When a ball-guided carriage is taken out of its rail, the balls in its open grooves must stay put. In the rail this piece must touch nothing that moves.

- Datum: the carriage's middle, y outward.
- Balls: 6 mm, in a row 70 mm long, centres at y 31.6; the carriage's flank is at y 31.2.
- Rail: behind the balls is a slot 1.5 mm wide with its floor at y 35.9.
- A 9 mm plastic cap closes each end of the carriage. Its outer face has a groove 1.5 mm wide and 0.77 mm deep, from the slot's line inward by a good 4 mm, and 2 mm deep at its outer end. A steel plate is screwed over it afterwards.
- It has to go on by hand after the balls. 200 a year.

The balls' centres lie outside the flank, so the grooves cannot hold them. A wire along the row can, and it fits the slot that the rail has.

I use 0.8 mm stainless spring wire. With its centre at y 35.1 it is 0.1 mm off the balls, 0.4 mm off the slot's floor and 0.35 mm off each side.

The wire spans both caps, 87.2 mm between the middles of its end hooks, so the hooks lie flush in the caps' outer faces. Each hook reaches 4 mm inward from the wire's line. The groove is 0.03 mm shallower than the wire, so the plate nips the hook and needs no other fixing. But the groove runs on past the hook's tip, so nothing stops the wire 0.1 mm short of the balls: a 0.1 mm strip lies between them until both plates are screwed down, and is then drawn out. The bends have a 1.6 mm radius, twice the wire, and sit in the deeper part of the groove.

It is bent, then stress relieved at 300 °C so that it stays straight.

The model, in OpenSCAD:

```openscad
// Retainer 86. y = 0 is the wire's own line, which lies 35.1 outward from the carriage's middle; the hooks point inward, to -y.

$fn = 96;

wire = 0.8;
body = 70;
cap = 9;
HOOK_L = 4;

// Between the middles of its hooks.
retainer_span = body + 2 * cap - wire;

half = retainer_span / 2;
bend_r = 2 * wire;
eps = 0.01;

module hook() {
    translate([half, -HOOK_L, 0])
        rotate([-90, 0, 0])
            cylinder(d = wire, h = HOOK_L - bend_r + eps);
    translate([half - bend_r, -bend_r, 0])
        rotate_extrude(angle = 90)
            translate([bend_r, 0])
                circle(d = wire);
}

union() {
    rotate([0, 90, 0])
        cylinder(d = wire, h = 2 * (half - bend_r + eps), center = true);
    hook();
    mirror([1, 0, 0])
        hook();
}
```
